A servo's circuit board lies just above its plastic bottom cover. Something must press the board up against its ledges, stop it rattling and keep its solder joints off the cover. Positions are from the middle of the case.

- Gap between cover and board: 0.7 mm. Board 35.2 × 16.8.
- The cover has a round post at each corner, 3.3 mm in radius, centred at ±18.3, ±7.9.
- Soldered motor terminals stick out 0.4 mm below the board at x = −10.85, y = ±4.5.
- Three soldered sensor legs do the same at x = 9.7, 11.7 and 13.7, all at y = 6.5.
- Must not push on the joints; must take up moulding tolerance.
- Vibration, some warmth. 10,000 a year, for cents.

The job is a light, even spring that also insulates. Foam 1.0 mm thick, squeezed to 0.7, does both and forgives a tenth of a millimetre in the mouldings.

The pad is 29 × 15 mm. That supports most of the board, and its corners stay about 0.7 mm clear of the posts, so it needs no cut-outs there.

Each motor terminal gets a 2.5 mm hole, wide enough for the solder cone. The three sensor legs stand in a row near one edge, where 2.5 mm holes would run into each other and out through the edge. So that whole corner is cut away, starting 1.25 mm from the legs' centres. All corners of the outline have 1 mm radii.

A steel-rule die cuts outline and holes in one stroke from strip; it is a cheap tool, and nothing else needs doing to the piece.

The model, in CadQuery:

```python
"""Insulating pad."""

import cadquery as cq

OUTPUT_X = 11.7
MOTOR_X = -10.85  # the motor's axis, midway between its terminals
TERMINAL_PITCH = 9
LEG_PITCH = 2
LEG_Y = 6.5
FOAM_L, FOAM_W, FOAM_R, FOAM_T, FOAM_HOLE_D = 29, 15, 1, 1, 2.5
TERMINAL_PLACES = [(MOTOR_X, j * TERMINAL_PITCH / 2) for j in (-1, 1)]
LEG_PLACES = [(OUTPUT_X + i * LEG_PITCH, LEG_Y) for i in (-1, 0, 1)]


def pad_corners():
    """Outline of the insulating pad: one corner is cut away under the potentiometer's legs."""
    x, y = FOAM_L / 2, FOAM_W / 2
    notch_x, notch_y = (v - FOAM_HOLE_D / 2 for v in LEG_PLACES[0])
    return [(-x, -y), (x, -y), (x, notch_y), (notch_x, notch_y), (notch_x, y), (-x, y)]


pad = (
    cq.Workplane("XY")
    .polyline(pad_corners())
    .close()
    .extrude(FOAM_T)
    .edges("|Z")
    .fillet(FOAM_R)
    .faces(">Z")
    .workplane(origin=(0, 0, 0))
    .pushPoints(TERMINAL_PLACES)
    .hole(FOAM_HOLE_D)
)

result = pad
```
